Along the biting edge of one grapple jaw runs a plate that carries three replaceable teeth, 150 plates a year. The datum is its rear edge, where it meets the jaw's back plate, on the jaw's centre line. Two wear-steel cheeks, with inner faces 286 mm apart, are welded to its inner face.

The teeth lie on the outer face at 0 and 120 mm to each side, staggered against the two teeth of the facing jaw. Each has two M16 screws, 27 and 135 mm from the datum, with their nuts in the tooth. A heel under each tooth bears on the front edge, 161 mm from the datum, and the tip stands 66 mm beyond it. A stone can push one tip outward with 31 kN. Rubble slides over the inner face, so nothing may stand up there.

The middle tooth is the worst case, since it loads the plate halfway between the cheeks. As a simple beam over 286 mm, 31 kN makes 2.2 kN m. At the screw line I count the two countersinks as lost through the full depth, which leaves 89 mm of width. At 25 mm thick that is about 240 MPa before the twist from the overhanging tip, and 450 HB wear steel has room for both.

The blank is a flat rectangle, 161 x 330 mm, laser-cut, then drilled and countersunk in a jig. The holes are 17.5 mm, and 90 degree countersinks of 35.8 mm sink the screw heads into the inner face, out of the rubble's way.

The outer countersinks end 5 mm from the cheeks. That is too little for a full fillet inside, so the cheeks have to be bevelled for their weld. The front edge stays square for the heels.

The model, in CadQuery:

```python
"""Three tooth lip."""

import cadquery as cq

CLEAR = {8: 9, 12: 13.5, 16: 17.5}
JAW_W = 330
LIP_T = 25
LIP_L = 161
TOOTH_Y = {-1: (-60, 60), 1: (-120, 0, 120)}
TOOTH_TAIL = 5
TOOTH_BOLT = 16
TOOTH_BOLTS = (22, 130)
SINK_D = 35.8


def lip_holes(side):
    return [(TOOTH_TAIL + x, y) for y in TOOTH_Y[side] for x in TOOTH_BOLTS]


side = 1

result = (
    cq.Workplane("XY")
    .box(LIP_L, JAW_W, LIP_T, centered=(False, True, False))
    .edges("|Z")
    .fillet(1)
    .faces("<Z")
    .workplane(origin=(0, 0, 0))
    .pushPoints(lip_holes(side))
    .cskHole(CLEAR[TOOTH_BOLT], SINK_D, 90)
)
```
